- Shows a photo sensor outside the housing whether a hidden ring piston is up or down.
- Datum: the piston's lower face at rest, and its axis. The piston moves down 1.0, or 1.5 at most.
- Holds in the piston's Ø34 bore, in a groove Ø35.1 from +0.7 to +2.3. A slot in the hub, 5.4 wide and 1.4 high, opens toward the sensor.
- Keep Ø28 free in the middle for a shaft. Out to radius 31, nothing may stand below the datum face, which is a brake face.
- Way out: 6 wide and up to +1.6 as far as radius 34, then a slit 3 wide up to +2. Between radius 31.5 and 34 the way's floor is at −1.8. Below −1.5 there is a window 13 wide, down to −9, from radius 34 to the sensor's seat at 41.5. In front of the seat it is open up to +7. The seat has two M3 holes, 19 apart and at −7, for a slotted sensor of the Omron EE-SX67 series.
- No load but its own weight; 0 to 60 °C.
- 1,000 a year, fitted by hand without tools.

Ring, arm and blade in one piece would take several milling set-ups, so I mould it in acetal, which is springy enough to snap in. The mould parts on the underside of the ring's lip and needs no slides. The upright blades have 1° of draft.

- Split ring: Ø29 inside, with a lip Ø35 and 1.4 thick for the groove, and 0.6 more below it at Ø33.6. To pass the Ø34 bore its circumference shrinks by π × 1 = 3.1 mm, so the gap is 4. Bending strain stays below 1%.
- Arm: 5 wide and 1.1 high. Its underside is 0.2 above the brake face, and still 0.1 when the ring lies on the bottom of its groove.
- Beyond radius 33 it narrows to 2.5, for the 3 mm slit.
- In front of the seat a blade stands from −1.5 to +6, out to radius 47. Behind it a tail hangs in the window to −7.4, or to −7.5 when the ring lies on the bottom of its groove. It then clears the window's floor by 0.5 after 1.0 of travel, and just touches it after 1.5; the ring has 0.2 of play to give way.
- The tail ends at radius 41.2, which is 0.3 short of the seat, so that a flat-backed sensor can lie against it. If it ended at 41.8, like the arm, it would stand about 0.2 out of the window and keep such a sensor off. The back of the blade is at 41.8, to clear the housing above the slit, at 41.5.

The part in CadQuery (millimetres):

```python
"""Sensor flag. Moulded; z = 0, the underside of the lip that snaps into the piston, is the parting.

It lies 0.8 above the datum, the piston's lower face at rest. FLAG_TOP_Z, FLAG_CHIN_Z and FLAG_TAIL_Z
count from the unit's mounting face, 10 below that datum.
"""

import cadquery as cq

BASE_H = 12
Z_BODY = BASE_H
BORE_DEPTH = 8.5
PISTON_H = 10.5
CLIP_GROOVE_Z = 0.7
CLIP_GROOVE_W = 1.6
Z_PISTON = Z_BODY + BORE_DEPTH - PISTON_H  # unlocked
FLAG_T, FLAG_FRONT, FLAG_STEP, FLAG_BACK = 2.5, 47, 41.8, 35.5
FLAG_TAIL_FRONT = 41.2  # the tail stays behind the sensor's seat, at 41.5
FLAG_TOP_Z, FLAG_CHIN_Z, FLAG_TAIL_Z = 16, 8.5, 2.6
CLIP_ID, CLIP_OD, CLIP_T, CLIP_GAP = 29, 35, 1.4, 4  # split ring in the piston's bore
ARM_W, ARM_END, ARM_ABOVE, ARM_BELOW, CLIP_RELIEF_D = 5, 33, 0.5, 0.6, 33.6  # the arm, about the mould's parting
FLAG_DRAFT = 1  # degrees
Z_FLAG = Z_PISTON + CLIP_GROOVE_Z + (CLIP_GROOVE_W - CLIP_T) / 2

# The split ring, the arm above the parting, and both below it
flag = (
    cq.Workplane("XY").circle(CLIP_OD / 2).extrude(CLIP_T)
    .union(cq.Workplane("XY").circle(CLIP_RELIEF_D / 2).extrude(-ARM_BELOW))
)
for height in (ARM_ABOVE, -ARM_BELOW):
    for width, end in ((ARM_W, ARM_END), (FLAG_T, FLAG_STEP)):
        flag = flag.union(cq.Workplane("XY").center(0, -end / 2).rect(width, end).extrude(height))
flag = (
    flag
    .cut(cq.Workplane("XY").circle(CLIP_ID / 2).extrude(2 * CLIP_T, both=True))
    .cut(cq.Workplane("XY").center(0, CLIP_OD / 2).rect(CLIP_GAP, CLIP_OD).extrude(2 * CLIP_T, both=True))
)

# Blade in front of the seat, its chin, and the tail in the window
for front, back, z in (
    (FLAG_FRONT, FLAG_STEP, FLAG_TOP_Z),
    (FLAG_FRONT, FLAG_BACK, FLAG_CHIN_Z),
    (FLAG_TAIL_FRONT, FLAG_BACK, FLAG_TAIL_Z),
):
    flag = flag.union(
        cq.Workplane("XY")
        .center(0, -(front + back) / 2)
        .rect(FLAG_T, front - back)
        .extrude(z - Z_FLAG, taper=FLAG_DRAFT)
    )

result = flag
```
